In each half of a robot's gearbox, one gear turns the motor's drive through a right angle and hands it on to a spur wheel. y is measured along its shaft from the gearbox's middle plane.

- Shaft: 3 mm, steel; the gear turns loose on it.
- End faces to run between: a boss at y = 2.5 mm and an eyelet flange at y = 10.5.
- Driven by an 8-tooth pinion, module 0.5, shift 0.4, tip diameter 5.3. Its axis crosses at y = 7.6, and its teeth lie 7.1 to 11.3 mm from this shaft. Ratio 4.75.
- Drives a 42-tooth wheel, module 0.5, shift -0.3, 13.5 mm away, from y = 7.8 to 10. Ratio 3.5.
- 3.8 mN·m at most, up to 2,590 rpm, both ways.
- A boss on the next shaft limits the radius to 10.88 mm up to y = 7.65.
- 6,000 a year.

Two ratios fix the teeth: 38 on the crown and 12 on the pinion. I mould both in one piece of acetal, so no joint has to carry torque between them.

The crown's teeth span only radii 9.4 to 10.6 mm. Across that width the flank angle already rises from 18° to 33°, and at the outer end the tips are down to about 0.26 mm. Further out they would get thinner still. They stand on a 1.3 mm disc of 10.65 mm radius, which clears the next shaft's boss.

The pinion's thrust pushes the gear toward the middle plane and opens the mesh. So the hub starts at y = 2.55, 0.05 mm from its boss, and the bore is 3.1 mm, held to ±0.035 mm. The free play is left at the other end, where the gear stops at y = 10.3.

The 12 teeth have a shift of 0.3, to suit the wheel. They carry 3.8 / 3 = 1.3 N on a 2.2 mm face, about 5 MPa.

CAD program (build123d, mm):

```python
"""Crown gear, drawn about z, which is the brief's y: z = 0 is the gearbox's middle plane."""

import math
from build123d import *

LEAD_IN = 0.3
MODULE, PRESSURE_ANGLE, BACKLASH = 0.5, 20, 0.1
MOTOR_TEETH = 8
CROWN_TEETH = 38
PINION_TEETH = 12
MOTOR_SHIFT, PINION_SHIFT = 0.4, 0.3
CROWN_RATIO = CROWN_TEETH / MOTOR_TEETH
WEB_T = 1.3
CROWN_INNER_R, CROWN_OUTER_R, CROWN_DISC_R = 9.4, 10.6, 10.65
CROWN_INNER_TIP, CROWN_OUTER_TIP, CROWN_ROOT = 1.78, 1.72, 2.8  # from the motor's axis
CROWN_Y, CROWN_END_Y, CROWN_BORE = 2.55, 10.3, 3.1  # close on its boss and its shaft: under load it backs off 0.15, which leaves a contact ratio of 1.2
SLEEVE_D = 4.8
MOTOR_Y = 7.6


def polar(radius, degrees, centre=(0, 0)):
    return centre[0] + radius * math.cos(math.radians(degrees)), centre[1] + radius * math.sin(math.radians(degrees))


def level(z):
    return Plane.XY.offset(z)


def outline(plane, *corners):
    with BuildSketch(plane) as sketch:
        Polygon(*corners, align=None)
    return sketch.sketch


def discs(plane, radius, *centres):
    with BuildSketch(plane) as sketch:
        with Locations(*(centres or [(0, 0)])):
            Circle(radius)
    return sketch.sketch


def involute(angle):
    return math.tan(angle) - angle


def tooth_half_angle(teeth, shift, radius):
    """Half the angle that a tooth fills at that radius, without backlash."""
    alpha = math.radians(PRESSURE_ANGLE)
    base = MODULE * teeth / 2 * math.cos(alpha)
    return (math.pi / 2 + 2 * shift * math.tan(alpha)) / teeth + involute(alpha) - involute(math.acos(min(base / radius, 1)))


def gear_outline(plane, teeth, shift, turn=0, addendum=1, dedendum=1.25):
    """Involute teeth; the first stands on x, turned by that share of a pitch."""
    pitch = MODULE * teeth / 2
    root, tip = pitch + MODULE * (shift - dedendum), pitch + MODULE * (shift + addendum)
    flank = [(r, math.degrees(tooth_half_angle(teeth, shift, r) - BACKLASH / 4 / pitch)) for r in (root, (root + tip) / 2, tip)]
    step = 360 / teeth
    rising, falling = ([polar(r, way * half) for r, half in flank] for way in (-1, 1))
    with BuildLine() as tooth:
        ThreePointArc(*rising)
        Line(rising[-1], falling[-1])
        ThreePointArc(*falling)
        Line(falling[0], polar(root, step - flank[0][1]))
    with BuildSketch(plane) as gear:
        add(Face(Wire([edge.rotate(Axis.Z, (k + turn) * step) for k in range(teeth) for edge in tooth.edges()])))
    return gear.sketch


def crown_section(radius, tip):
    """A crown tooth at that radius: the rack that the motor's pinion rolls on there."""
    rolling = radius / CROWN_RATIO
    slope = math.tan(math.acos(MODULE * MOTOR_TEETH / 2 * math.cos(math.radians(PRESSURE_ANGLE)) / rolling))
    half = rolling * (math.pi / MOTOR_TEETH - tooth_half_angle(MOTOR_TEETH, MOTOR_SHIFT, rolling)) - BACKLASH / 4
    flank = [(half + (depth - rolling) * slope, MOTOR_Y - depth) for depth in (CROWN_ROOT, tip)]
    return outline(Plane.YZ.offset(radius), *flank, *[(-y, z) for y, z in reversed(flank)])


def bore_tool(d, start, end):
    """A bore with a lead-in at each end, as a half section."""
    r = d / 2
    return outline(Plane.XZ, (0, start), (r + LEAD_IN, start), (r, start + LEAD_IN), (r, end - LEAD_IN), (r + LEAD_IN, end), (0, end))


root = MOTOR_Y - CROWN_ROOT
with BuildPart() as tooth:
    loft([crown_section(CROWN_INNER_R, CROWN_INNER_TIP), crown_section(CROWN_OUTER_R, CROWN_OUTER_TIP)], ruled=True)
with BuildPart() as gear:
    extrude(discs(level(root), CROWN_DISC_R), -WEB_T)
    extrude(discs(level(root), SLEEVE_D / 2 + 0.4), CROWN_Y - root)
    extrude(gear_outline(level(root), PINION_TEETH, PINION_SHIFT), CROWN_END_Y - root)
    with PolarLocations(0, CROWN_TEETH, start_angle=180 / CROWN_TEETH):
        add(tooth.part)
    revolve(bore_tool(CROWN_BORE, CROWN_Y, CROWN_END_Y), Axis.Z, mode=Mode.SUBTRACT)

result = gear.part
```
